A hand lever on our toy stays put because a spring pushes rubber pads against a fixed ABS wall. I need the carrier between spring and pad.

Measure from the spring's end face, z = 0, toward the wall. The wall is at 5.2 mm. The carrier slides in a round ABS tube, whose bore widens from 7.3 mm at zero to 7.4 mm at its end, at 4.8 mm. The pad is a rubber disc, 5 mm across and 2 mm thick; it must reach the wall and must not fall out while a child puts the lever together. The spring has 0.8 mm wire, is 6.8 mm outside and pushes with 14 N. When the lever swings, the pad drags sideways with about 11 N, in both directions. The carrier must follow the pad's wear without sticking. Ten go in each kit, which makes 500,000 a year.

The shoe must slide freely while it is dragged sideways, so I use acetal, which runs dry on the ABS tube. It is a simple moulding drawn along its axis.

The body is 7 mm across, for 0.3 mm of play at the spring end, and 4.6 mm long, so nearly all of it stays guided. A small taper at the spring end leads it into the tube.

The pad sits in a pocket 1.4 mm deep and stands 0.6 mm proud, which just reaches the wall at 5.2 mm. The pocket is 4.8 mm across, 0.2 mm under the pad, so the rubber holds itself in. Under the pad is a 1.6 mm floor that carries the 14 N.

On the other side a stub, 4.95 mm across and 1.5 mm long, centres the spring, whose inside is 5.2 mm. The stub is hollow, so that the middle does not sink.

CAD program (CadQuery, mm):

```python
"""Brake shoe. It slides in the lever's tube and carries the pad. z = 0 bears on the spring, and the stub below centres it there."""

import math
import cadquery as cq

WALL = 1.6
FINE = 0.6                                  # draft of ribs, bosses and bores
PLAY = 0.25                                 # running fits, on the diameter
TIGHT = 0.2
SHOE_D = 7
PAD_D = 5
PAD_LENGTH = 2
PAD_PROUD = 0.6
BRAKE_SPRING = dict(wire=0.8, outer=6.8, active_coils=5, free_length=11.9, fitted_length=7.6)
CHEEK_IN = 9


def turned(*profile):
    """Revolves corners (radius, z) about the z axis."""
    return cq.Workplane("XZ").polyline(profile).close().revolve(360, (0, 0, 0), (0, 1, 0))


top, stub = CHEEK_IN - PAD_PROUD - BRAKE_SPRING["fitted_length"] / 2, BRAKE_SPRING["outer"] - 2 * BRAKE_SPRING["wire"] - PLAY
slope = math.tan(math.radians(FINE))
pad_floor = top + PAD_PROUD - PAD_LENGTH

shoe = turned(
    (0, top), (SHOE_D / 2 - 0.05, top), (SHOE_D / 2, 0.3), (SHOE_D / 2 - 0.3, 0),
    (stub / 2, 0), (stub / 2 - 1.2 * slope, -1.2), (stub / 2 - 1.5 * slope - 0.3, -1.5), (0, -1.5),
)
shoe = shoe.faces(">Z").workplane(origin=(0, 0, top)).hole(PAD_D - TIGHT, top - pad_floor)

bore = cq.Workplane("XY", origin=(0, 0, -1.5)).circle(2.6 / 2).extrude(pad_floor - WALL + 1.5, taper=FINE)
shoe = shoe.cut(bore)

result = shoe
```
